In a robot's rear wheel, the motor's rotating housing is also the tyre's rim. z is measured outward from the wheel's middle plane.

- Tyre 90/65-6: seats 152.4 mm in diameter, outer flange 172 mm from z = 35, up to 3.5 bar. It slides on from inboard.
- A screwed cover closes the inboard end at z = -35 and forms the other flange. Its spigot is 134 mm across and 3 mm deep.
- Inside: a rotor 110 mm across; a ring gear 132.1 mm across at z = 7 to 17, pressed in; a planet carrier up to z = 26.
- A 6200 bearing, 30 mm outside, at z = 26 to 35, with a 0.3 mm shim beyond it.
- An M5 tyre valve reachable from outside.
- A trim cover: three M4 screws on a 100 mm circle.
- 28 N m peak; 820 N upward; splashes; 200 a year.

Gear and bearing must run true to each other, so I turn their seats in one chucking from 6061-T6. The alloy also carries off the motor's heat.

The bore is 134 mm over the rotor and steps to 132 for the gear, with a shoulder at z = 17. The closed outer end holds the bearing.

Since the tyre slides on before the cover, the well need not be deep. At 143 mm diameter it leaves 4.5 mm of wall, stressed to 0.35 x 71.5 / 4.5 = 5.6 MPa by the air.

The air also pushes the cover's flange off, with about 0.35 x π x (106² - 76²) = 6,000 N. Eight M4 screws share that at 750 N each, but the bead presses at about 81 mm radius, outside their 71.5, and tips the cover on the bore's chamfered edge at 67.6. That can pull each screw with up to 750 x 13.4 / 3.9 = 2,600 N; class 8.8 yields at 5,600 N, so they hold. Their threads end before the well begins.

Undone while the tyre is still hard, these screws would let the cover fly off, yet they look as if they only close the motor, and nothing on the wheel as drawn says otherwise. Before the cover is made, its designer must add a lasting mark just inside the screws' circle: "Let the air out first", engraved 0.3 mm deep in letters 5 mm high, on two opposite sides so that one shows however the wheel stands.

The valve sits in the outer face. A cross-drilled 2.5 mm airway leads from it to the tyre, outside the sealed motor space.

The model, in FreeCAD:

```python
"""Motor shell."""

import math

import FreeCAD as App
import Part
from FreeCAD import Vector

X = Vector(1, 0, 0)
Z = Vector(0, 0, 1)


def around(radius, count, z, start=0):
    angles = [math.radians(start + 360 * k / count) for k in range(count)]
    return [Vector(radius * math.cos(a), radius * math.sin(a), z) for a in angles]


BEARINGS = {"608": (8, 12.5, 22, 7), "6004": (20, 27, 42, 12), "6200": (10, 16.4, 30, 9), "6201": (12, 18.4, 32, 10), "6902": (15, 19.2, 28, 7)}
SEAT = 0.007  # by which the radius of an outer ring's seat is tight
BEAD_R, LIP_R, LIP_IN, LIP_OUT = 76.2, 86, 35, 39  # 6 inch rim for a 90/65-6 tyre, its flanges 9.8 high
HUMP, HUMP_OUT = 0.8, 28  # keeps each bead on its seat
MOTOR_WELL_R = 71.5
WELL_HALF = 20
VALVE_D = 5
VALVE_L = 6
POST_R = 50
GEARS = (7, 17)
CARRIER = (18, 25)
CARRIER_END = CARRIER[1] + 1
END_SHIM = 0.3
RING_R = 66
ROOM_R = 67
COVER_T = 5
COVER_SCREW_R = 71.5
VALVE_R, AIRWAY_AT, AIRWAY_D = 69, 24, 2.5
COVER_HOLES = around(COVER_SCREW_R, 8, -LIP_IN - COVER_T, 22.5)
CAP_HOLES = around(POST_R, 3, LIP_OUT, 60)


def drill(shape, d, depth, places, direction):
    """Cuts a hole from each place along direction."""
    for p in places:
        shape = shape.cut(Part.makeCylinder(d / 2, depth, p, direction))
    return shape


def flipped(points):
    return [(p[0], -p[1], *p[2:]) for p in points]


def chamfered(profile):
    """The corners (r, z) of a turned profile; a third number breaks that corner by so much."""
    points = []
    for before, p, after in zip(profile[-1:] + profile[:-1], profile, profile[1:] + profile[:1]):
        here = Vector(p[0], 0, p[1])
        if len(p) > 2:
            for q in (before, after):
                points.append(here + (Vector(q[0], 0, q[1]) - here).normalize() * p[2])
        else:
            points.append(here)
    return points


def turn(profile):
    """Revolves a profile about z."""
    points = chamfered(profile)
    face = Part.Face(Part.makePolygon(points + points[:1]))
    return face.revolve(Vector(0, 0, 0), Z, 360)


def rim_outside(low, well):
    """The tyre's side of a rim, from its inboard end."""
    half = [(well, WELL_HALF), (BEAD_R + HUMP, WELL_HALF, HUMP), (BEAD_R + HUMP, HUMP_OUT, HUMP / 2), (BEAD_R, HUMP_OUT)]
    return [*low, *flipped(half)[::-1], *half, (BEAD_R, LIP_IN), (LIP_R, LIP_IN, 0.5), (LIP_R, LIP_OUT, 1.5)]


AXLE_TIP = CARRIER_END + BEARINGS["6200"][3]
SHELL_PROFILE = [(ROOM_R, -LIP_IN, 0.6), *rim_outside([(BEAD_R, -LIP_IN, 1)], MOTOR_WELL_R), (0, LIP_OUT), (0, AXLE_TIP + 1.5), (12, AXLE_TIP + 1.5), (12, AXLE_TIP + END_SHIM), (15 - SEAT, AXLE_TIP + END_SHIM), (15 - SEAT, CARRIER[1] + 1.5, 0.5),
                 (RING_R - 3, CARRIER[1] + 1.5), (RING_R - 3, GEARS[1]), (RING_R, GEARS[1]), (RING_R, GEARS[0] - 1, 0.5), (ROOM_R, GEARS[0] - 1)]
REAR_VALVE = Vector(-VALVE_R, 0, LIP_OUT)
AIRWAY = Vector(-BEAD_R - HUMP - 1, 0, AIRWAY_AT)  # 1 outside the hump

shell = turn(SHELL_PROFILE)
shell = drill(shell, 4, COVER_T + 9, COVER_HOLES, Z)  # M4
shell = drill(shell, 4, 7, CAP_HOLES, -Z)  # M4
shell = drill(shell, VALVE_D, VALVE_L + 2, [REAR_VALVE], -Z)  # M5
shell = drill(shell, 4.2, LIP_OUT - AIRWAY_AT + 2, [REAR_VALVE], -Z)
shell = drill(shell, AIRWAY_D, BEAD_R + HUMP + 1 - VALVE_R, [AIRWAY], X)  # from the valve's hole into the tyre

result = shell
Part.show(result)
```
